A moulded motor cover and its cast end cap must be sealed to IP55 at up to 98 °C, with stops at the corners that hold their faces 0.8 mm apart. From the motor's axis, with y up, the cover's opening has corners at (10.5, 8.0), (8.4, 10.1), (8.4, 12.2), (10.4, 13.6), (10.4, 17), (-2.2, 17), (-2.2, 10.5), (-10.5, 10.5), (-10.5, -10.5) and (10.5, -10.5), with radii of 2, 1.2, 1.2, 0.6, 0.6, 0.6, 1.2 and three of 4.3 mm. The rim round it is only 0.89 mm wide along its sides. Four holes, for two screws and the cap's two pins, lie at (±10.6, ±10.6); they are 2.26 mm across at the rim and narrow it to 0.78 mm. 10,000 seals are needed a year.

The narrow rim leaves little choice of section. I make the seal a closed band, 0.85 mm wide, whose inner edge follows the opening. At each corner it passes on the inner side of the hole, so that water that creeps along a screw or a pin remains outside. It hangs over the hole's edge there by up to 0.07 mm, which still leaves 0.78 mm of its width on the rim.

The band is 1.1 mm thick. The stops close it to 0.8 mm, a squeeze of 27%, which takes up small errors in both faces without asking much of the screws.

Nitrile resists oil and is cheap, though 98 °C is close to what it stands for long. A band that is thicker than it is wide would lean under a cutting die, so it is pressed in a mould that parts at one face. That also gives the small inside corners their true shape. It is glued to the cover's rim before assembly, since such a thin ring doesn't hold its outline by itself.

The model, in FreeCAD:

```python
"""Rear gasket."""

import FreeCAD as App
import Part
from FreeCAD import Vector
from math import cos, radians, tan

side = 25
half = side / 2
mould_draft = 0.5
cover_len = 19.4
panel = 11.4
hump_near = -3.2
hump_top = 18
gasket_gap, gasket_t, gasket_w = 0.8, 1.1, 0.85
room_half, room_r, hump_wall, hump_room_far = 10.35, 4.1, 1, 8.4
shell_len = cover_len - 2 * gasket_gap
shell_taper = shell_len * tan(radians(mould_draft))


def corners(points):
    """Each (x, y, corner radius) point with the directions of the sides into and out of it."""
    found = []
    for before, point, after in zip(points[-1:] + points[:-1], points, points[1:] + points[:1]):
        p = Vector(point[0], point[1], 0)
        a = (p - Vector(before[0], before[1], 0)).normalize()
        b = (Vector(after[0], after[1], 0) - p).normalize()
        found.append((p, point[2], a, b))
    return found


def outline(points):
    """A polygon on the XY plane from (x, y, corner radius) points."""
    arcs = []
    for p, r, a, b in corners(points):
        turn = a.getAngle(b)
        reach = r * tan(turn / 2)
        middle = p + (b - a).normalize() * (r / cos(turn / 2) - r)
        arcs.append((p - a * reach, middle, p + b * reach))
    edges = []
    for arc, following in zip(arcs, arcs[1:] + arcs[:1]):
        edges.append(Part.Arc(*arc).toShape())
        edges.append(Part.LineSegment(arc[2], following[0]).toShape())
    return Part.Face(Part.Wire(edges))


def inset(points, by):
    """The same anticlockwise polygon with every side moved inward; its radii follow."""
    moved = []
    for p, r, a, b in corners(points):
        s = a + b
        shift = Vector(-s.y, s.x, 0) * (by / (1 + a.dot(b)))
        moved.append((p.x + shift.x, p.y + shift.y, r - by if a.cross(b).z > 0 else r + by))
    return moved


def room_points(hump):
    """The inside of the rear cover at its rear end."""
    h, r = room_half + shell_taper, room_r + shell_taper
    near, top = hump_near + hump_wall, hump_top - hump_wall
    far = panel - hump_wall
    past_screw = [(h, h - 2.5, 2), (hump_room_far, h - 0.4, 1.2), (hump_room_far, half - 0.3, 1.2), (far, half + 1.1, 0.6)]
    far_top = [*past_screw, (far, top, 0.6), (near, top, 0.6), (near, h, 1.2)] if hump else [(h, h, r)]
    return [*far_top, (-h, h, r), (-h, -h, r), (h, -h, r)]


def room_outline(grow, hump=False):
    return outline(inset(room_points(hump), -grow))


grow = 0
hump = True

outer = room_outline(grow + gasket_w, hump).extrude(Vector(0, 0, gasket_t))
inner = room_outline(grow, hump).extrude(Vector(0, 0, gasket_t))

result = outer.cut(inner)
Part.show(result)
```
